A gearbox's bronze gear ring needs a carrier that passes its torque to the driven machine's shaft. Datum: the ring's middle, on the axis.

- Driven shaft: 25 mm with an 8 mm key, held over 120 mm, centred on the datum.
- Gear ring: bore 70 H7, 18 mm wide, centred, pushed on from one side and shrunk. It has a groove 10 wide and 3.3 deep for a key 10 x 8 x 22.
- Two ball bearings, 40 bore and 15 wide, with inner faces 30 mm either side of the datum.
- Seals run on 40 mm between 49 and 56 on both sides, and are pushed on over the ends.
- Torque 170 N m both ways; tooth force 3.4 kN; chain pull 5 kN at 90 mm from the datum.
- In oil at up to 90 C. Yearly need: 6,000.

Only the teeth need bronze, so the carrier is ductile iron, tough enough for reversing torque and cheap to sand-cast with a core through the bore.

The ring's seat is 70.1 mm, a 0.1 mm shrink fit, with a 75 mm collar 7 mm thick on one side that fixes the ring's place. The key backs up the grip. Its seat is 5 mm deep, leaving 3 mm standing in the ring's groove, and runs on into the collar, so the key is shut in once the ring is on.

Outside the ring a 47 mm body gives each bearing a shoulder at 30 mm. The 40 mm journals then run to both ends, ground for bearing and seal alike, with tapered noses for the seal lips.

The bore is 25 H7 for 35 mm at each end and relieved to 28 between, so the long driven shaft slides in easily and is still held at both ends. Over the keyway's corners 3.7 mm of wall remains at the journals.

The model, in OpenSCAD:

```openscad
// Output hub.

$fn = 192;
eps = 0.01;

OUT_Y = 30;
NOSE_H = 1;  // lead-in for a seal's lip on a shaft's end
NOSE_L = 2.5;
TIGHT = 0.01;  // on the bearing journals: k6
RIM_W = 18;
RIM_BORE = 70;
RIM_PRESS = 0.1;
RIM_KEY = [10, 8, 22];  // DIN 6885 A: width, height, length
RIM_KEY_DEEP = 5;  // depth in the hub
RIM_KEY_Z = -3.5;  // its middle
HUB_D = 40;
HUB_BORE = 25;
HUB_L = 120;
KEY = [8, 3.3];
HUB_BODY = 47;
HUB_FLANGE = 75;
HUB_FLANGE_T = 7;
HUB_SEAT = 35;
HUB_RELIEF = 28;

r = (HUB_D + TIGHT) / 2;
bore = HUB_BORE / 2;
half = HUB_L / 2;
seat = (RIM_BORE + RIM_PRESS) / 2;
face = RIM_W / 2;
body = HUB_BODY / 2;
flange = HUB_FLANGE / 2;
back = -RIM_W / 2 - HUB_FLANGE_T;
relief = HUB_L / 2 - HUB_SEAT;

// A solid of revolution about z from its (radius, z) corners.
module turned(profile) {
    rotate_extrude() polygon(profile);
}

// A hub keyway on +x; key is its width and depth.
module keyway(bore, key, start, stop) {
    translate([0, -key[0] / 2, start])
        cube([bore / 2 + key[1], key[0], stop - start]);
}

// A round-ended slot along x, centred.
module slot(length, width) {
    hull()
        for (side = [-1, 1])
            translate([side * (length - width) / 2, 0]) circle(d = width);
}

difference() {
    turned([
        [bore + 1, -half], [r - NOSE_H, -half], [r, NOSE_L - half], [r, -OUT_Y],
        [body, -OUT_Y], [body, back - 2], [body + 2, back], [flange, back], [flange, -face],
        [seat, -face], [seat, face], [seat - 0.5, face + 1], [body + 2, face + 1],
        [body, face + 3], [body, OUT_Y], [r, OUT_Y], [r, half - NOSE_L], [r - NOSE_H, half],
        [bore + 1, half], [bore, half - 1], [bore, relief], [HUB_RELIEF / 2, relief - 3],
        [HUB_RELIEF / 2, 3 - relief], [bore, -relief], [bore, 1 - half]
    ]);
    keyway(HUB_BORE, KEY, -half - eps, half + eps);
    translate([RIM_BORE / 2 - RIM_KEY_DEEP, 0, RIM_KEY_Z])
        rotate([0, 90, 0])
            linear_extrude(2 * RIM_KEY[1]) slot(RIM_KEY[2], RIM_KEY[0]);
}
```
